A spring-applied brake holds a motor's shaft when the power is off. This part is its magnet: it houses the coil and springs, and pulls a steel armature back to release the shaft. The datum is the face toward the armature, and angles run about the shaft.

- Coil: a ring 35.7 mm outside, 26.3 inside and 12.5 long, potted in. It must pull more than 117 N over a gap of 0.15 mm.
- Springs: six, 4 mm across, each giving 19.5 N at a length of 10.15 mm.
- Three M3 screws with spacer sleeves 5 mm across, at 30°, 150° and 270° on a radius of 21 mm, hold the brake's front parts.
- At the back, a shield with a bore of 48 mm, 8.5 deep, three M3 screws at 90°, 210° and 330° and a 2 mm dowel at 150°, all on the same radius.
- A socket with a round foot of 5.46 mm takes the coil's ends out at the back, at 270° on a radius of 20 mm.
- Shaft 14 mm; housing wall 24.7 mm from the axis.
- 50,000 a year.

The magnet needs soft magnetic iron all round the coil, open only toward the armature. Pressing and sintering forms that cup with its groove in one stroke; the faces, pilot and holes are then machined.

The groove, 26 to 36 mm across and 13 deep, sinks the coil 0.5 mm below the poles, so the armature never strikes it. The body is 16 mm long, which leaves a 3 mm floor. At the groove's inner wall that floor gives π × 26 × 3 = 245 mm² for the flux, close to the inner pole's 276 mm².

The outer pole is wide enough for the six spring pockets, 4.2 mm across and 10 deep, with the sleeve threads midway between pockets. At the back a pilot of 47.97 mm centres the body in the shield.

The socket's hole, 5.5 mm across, just breaks into the groove's outer wall near its floor and lets the coil's ends through.

CAD program (CadQuery, mm):

```python
"""Brake body."""

from math import cos, radians, sin, tan
import cadquery as cq

LEAD_IN = 0.5
SPIGOT_PLAY = 0.03
PITCH = {2: 0.4, 2.5: 0.45, 3: 0.5, 5: 0.8}
DRILL_POINT = 118
DRILL_PAST = 3  # pitches of plain hole under a thread
DOWEL_HOLE = 2.1
INNER_SCREW_R = 21  # circle of the spring pockets, screw threads and dowel hole
BRAKE_D, BRAKE_BODY_D, BRAKE_BORE, BRAKE_L, BRAKE_PILOT_L = 48, 48.5, 18, 16, 9
BRAKE_COIL_D = 36
BRAKE_COIL_BORE = 26
BRAKE_COIL_DEPTH = 13
BRAKE_THREAD = 6
BRAKE_DOWEL_DEPTH = 3
BRAKE_OUTLET = (0, -20)
OUTLET_D = 5.5
OUTLET_DEPTH = 4.5
SPRING_POCKET, SPRING_DEPTH = 4.2, 10


def turned_by(corner, angle):
    x, y, a = corner[0], corner[1], radians(angle)
    return (x * cos(a) - y * sin(a), x * sin(a) + y * cos(a))


def around(corners, count, start=0):
    return [turned_by(c, start + k * 360 / count) for k in range(count) for c in corners]


def revolved(corners):
    return cq.Workplane("XZ").polyline(corners).close().revolve(360, (0, 0, 0), (0, 1, 0))


def point_length(d):
    return d / 2 / tan(radians(DRILL_POINT / 2))


def drilled(d, depth):
    """A blind hole down from z = 0, with the drill's point."""
    return revolved([(0, 0), (d / 2, 0), (d / 2, -depth), (0, -depth - point_length(d))])


def tapped(d, depth):
    drill = drilled(d - PITCH[d], depth + DRILL_PAST * PITCH[d])
    return drill.union(cq.Workplane("XY").circle(d / 2).extrude(-depth))


BRAKE_SCREWS = around([(INNER_SCREW_R, 0)], 3, 90)
SLEEVES = around([(INNER_SCREW_R, 0)], 3, 30)
SPRINGS = around([(INNER_SCREW_R, 0)], 6)
BRAKE_DOWEL = turned_by((INNER_SCREW_R, 0), 150)
BRAKE_RIM = (BRAKE_D - SPIGOT_PLAY) / 2
BRAKE_PILOT = [(BRAKE_RIM - LEAD_IN, BRAKE_L), (BRAKE_RIM, BRAKE_L - LEAD_IN), (BRAKE_RIM, BRAKE_L - BRAKE_PILOT_L),
               (BRAKE_BODY_D / 2, BRAKE_L - BRAKE_PILOT_L - 1)]

body = revolved([(BRAKE_BORE / 2, 0), (BRAKE_BORE / 2, BRAKE_L), *BRAKE_PILOT, (BRAKE_BODY_D / 2, 0)])
body = body.cut(
    cq.Workplane("XY").circle(BRAKE_COIL_D / 2).circle(BRAKE_COIL_BORE / 2).extrude(BRAKE_COIL_DEPTH)
)
body = body.cut(cq.Workplane("XY").pushPoints(SPRINGS).circle(SPRING_POCKET / 2).extrude(SPRING_DEPTH))

thread = tapped(3, BRAKE_THREAD)
for x, y in SLEEVES:
    body = body.cut(thread.rotate((0, 0, 0), (0, 1, 0), 180).translate((x, y, 0)))
for x, y in BRAKE_SCREWS:
    body = body.cut(thread.translate((x, y, BRAKE_L)))

for (x, y), d, depth in ((BRAKE_DOWEL, DOWEL_HOLE, BRAKE_DOWEL_DEPTH), (BRAKE_OUTLET, OUTLET_D, OUTLET_DEPTH)):
    body = body.cut(drilled(d, depth).translate((x, y, BRAKE_L)))

result = body
```
